A cable pulley low on a weight tower is held between two side supports, and this is the one on the machine's outer side. Take the pulley's axis as datum. The pulley is 90 in diameter and turns on an M10 bolt, and a second M10 bolt with a cable keeper passes 54 behind and 19 below it. The tower's flat steel face is 128 behind the axis at this support's inner surface, turned 30 degrees from square to it. The cable arrives level from the front and leaves straight up with 830 N, shared by the two supports. A cam on a shaft 290 ahead and 227 above sweeps a radius of 291 and should stay at least 20 clear. 300 pieces a year.

Each support takes about 415 N upward and as much forward. A flat plate standing on edge is stiff in both directions, so I use 4 mm S235, laser-cut. It is 110 high, and 415 N x 128 mm, with the forward pull added, gives under 8 MPa at the tower.

The plate reaches 53 ahead of the axis, 60 below and 50 above, which covers the pulley's sides. The cam shapes the upper front corner. Left square, it would lie 296 from the cam's shaft, only 5 mm clear. A radius of 50 mm brings the clearance to 25.

At the rear the edge is cut square and meets the skewed tower face along its inner corner. The 30 degrees then open a gap of about 2.3 mm at the outer corner, which serves as the groove for the weld.

Two 11 mm holes take the M10 bolts for pulley and keeper.

The part in FreeCAD (millimetres):

```python
"""Outer cheek."""

import math

import FreeCAD as App
import Part
from FreeCAD import Vector


def sin(angle):
    return math.sin(math.radians(angle))


def cos(angle):
    return math.cos(math.radians(angle))


CHEEK = 4
M10 = 11
PLAY = 0.5  # a welded fork is so much wider than what goes in, for the powder and the weld's pull; its bolt draws it in
TOWER_AT = (-607, 452)
TOWER_TURN = 60
STACK_V = -18
PITCH_R = 40
RACE = 26
PULLEY_GAP = RACE + PLAY
PULLEY_U = -30
KEEPER = 57
LOW_CHEEK = (-53, -60, 50)  # front, bottom and top from the pulley's bolt; the top keeps 25 from the cam
CAM_X = TOWER_AT[0] + (PULLEY_U - PITCH_R) * cos(TOWER_TURN) - STACK_V * sin(TOWER_TURN)
DROP_Y = TOWER_AT[1] + (PULLEY_U - PITCH_R) * sin(TOWER_TURN) + STACK_V * cos(TOWER_TURN)
LOW_KEEPER = (KEEPER * cos(-20), KEEPER * sin(-20))


def face_y(u, x):
    """Where the tower's plane u crosses the line x."""
    return TOWER_AT[1] + (u - (x - TOWER_AT[0]) * cos(TOWER_TURN)) / sin(TOWER_TURN)


def upright_edges(shape, x, y):
    """The edges that stand along Z at x, y."""
    return [
        e for e in shape.Edges
        if all(math.hypot(v.X - x, v.Y - y) < 1e-4 for v in e.Vertexes)
    ]


x = -PULLEY_GAP / 2

front, bottom, top = LOW_CHEEK
rear = face_y(0, CAM_X + x) - DROP_Y + PITCH_R
cheek = Part.makeBox(rear - front, top - bottom, CHEEK, Vector(front, bottom, 0))
cheek = cheek.makeFillet(50, upright_edges(cheek, front, top))
cheek = cheek.makeFillet(3, upright_edges(cheek, front, bottom))
for hole_x, hole_y in [(0, 0), LOW_KEEPER]:
    cheek = cheek.cut(Part.makeCylinder(M10 / 2, CHEEK + 2, Vector(hole_x, hole_y, -1)))

result = cheek
Part.show(result)
```
